On our bag sealer a sheet guide, 143 mm long, sets how far the bag's mouth goes in. It slides toward or away from the belts on a bracket and must stay parallel to them: no more than 1.5 mm out over its length. We need the piece under the guide that steers it.

The bracket is 5 mm thick with a straight, square-ended slot, 8.2 mm wide and 50 mm long, pointing along the travel. The guide lies on top and is 1.2 mm stainless sheet. An M4 stud points down from it through the slot, to a 12 mm washer and a nut that clamp from below. The stud should get within 13 mm of the slot's front end and travel at least 16 mm back from there, with a firm stop at both ends. Loads are finger pushes. Bags may carry food dust. Yearly need: 3,000.

Length in the slot is what keeps the guide square. I take a key 8 mm wide and 32 mm long. With 0.2 mm of play it can tilt by 0.2 / 32, which is 0.9 mm over the guide's 143 mm. The slot is 50 mm long, so 18 mm of travel remains, and the key's own ends are the stops.

The 4.5 mm hole for the stud is 12 mm from the front end. This lets the stud come to 12 mm from the slot's end.

The key is 3 mm thick in a 5 mm slot. It stays 2 mm above the bracket's underside, so the washer clamps the bracket and never the key. I saw it from 304 flat bar and drill one hole: it doesn't rust and can be spot-welded to the stainless guide.

The part in FreeCAD (millimetres):

```python
"""Feed key. The front is toward -y, and z = 0 is the key's top, against the guide.

y = 0 is the face that the bracket is screwed to; the slot's front end is at y = -60, 6 mm ahead of the key as drawn.
"""

import FreeCAD as App
import Part
from FreeCAD import Vector

CLEAR_M4 = 4.5
FEED_STUD = (292, -42)
FEED_KEY = (-54, -22)
FEED_KEY_W = 8
FEED_KEY_T = 3

key = Part.makeBox(
    FEED_KEY_W,
    FEED_KEY[1] - FEED_KEY[0],
    FEED_KEY_T,
    Vector(-FEED_KEY_W / 2, FEED_KEY[0], -FEED_KEY_T),
)
hole = Part.makeCylinder(CLEAR_M4 / 2, FEED_KEY_T, Vector(0, FEED_STUD[1], -FEED_KEY_T))

result = key.cut(hole)
Part.show(result)
```
